Once a resolver has been turned to its electrical zero in a servo motor, something must hold it there against vibration at up to 111 °C and let go again for resetting. From the motor's axis, the resolver has a 33 mm body behind a 36.96 mm flange, whose rear face stands 0.2 mm proud of the metal round it; that metal has three M2.5 threads at 20.8 mm radius, at 10°, 130° and 250°. The resolver's leads stand 1 mm out from its body at 70°, further back, and a 2 mm sensor lead runs past there lengthwise; the surrounding bore is 48 mm, the screws are reached from behind, and 8,000 motors are built a year.

A flat ring is enough, because the flange stands proud: when the screws draw the ring down outside the flange, its inner edge presses on it. Loosening three screws frees the resolver to turn.

It is stamped from 1 mm DC01, pierced and blanked, then zinc plated. That thickness can flex over the 0.2 mm step.

The inner diameter of 33.6 mm clears the body by 0.3 mm a side and laps the flange by nearly 1.7 mm. The outside, 47.4 mm, clears the bore by the same 0.3 mm. Holes of 2.8 mm give the M2.5 screws some play.

A 12 mm gap at 70° lets the ring pass the resolver's leads and leaves the sensor lead its way, with its corners rounded by 1 mm so that they don't cut insulation. It lies midway between two screws, so both ends of the ring are held alike.

The part in CadQuery (millimetres):

```python
"""Clamp ring."""

import math
import cadquery as cq

CLAMP_OD = 47.4
CLAMP_ID = 33.6
CLAMP_T = 1
CLAMP_R = 20.8
CLAMP_HOLE = 2.8
CLAMP_GAP = 12
LEAD_ANGLE = 70


def polar(r, degrees):
    return r * math.cos(math.radians(degrees)), r * math.sin(math.radians(degrees))


CLAMP_SCREWS = [polar(CLAMP_R, LEAD_ANGLE + a) for a in (60, 180, 300)]


def clamp_blank():
    """Open at the top, for the leads."""
    gap = (
        cq.Workplane("XY")
        .box(CLAMP_OD / 2, CLAMP_GAP, CLAMP_T, centered=(True, True, False))
        .translate((CLAMP_R, 0, 0))
        .rotate((0, 0, 0), (0, 0, 1), LEAD_ANGLE)
    )
    return (
        cq.Workplane("XY")
        .circle(CLAMP_OD / 2)
        .circle(CLAMP_ID / 2)
        .extrude(CLAMP_T)
        .cut(gap)
        .edges("|Z")
        .filter(lambda e: e.Center().y > CLAMP_ID / 4)
        .fillet(1)
    )


clamp = (
    clamp_blank()
    .faces(">Z")
    .workplane(origin=(0, 0, 0))
    .pushPoints(CLAMP_SCREWS)
    .hole(CLAMP_HOLE)
)

result = clamp
```
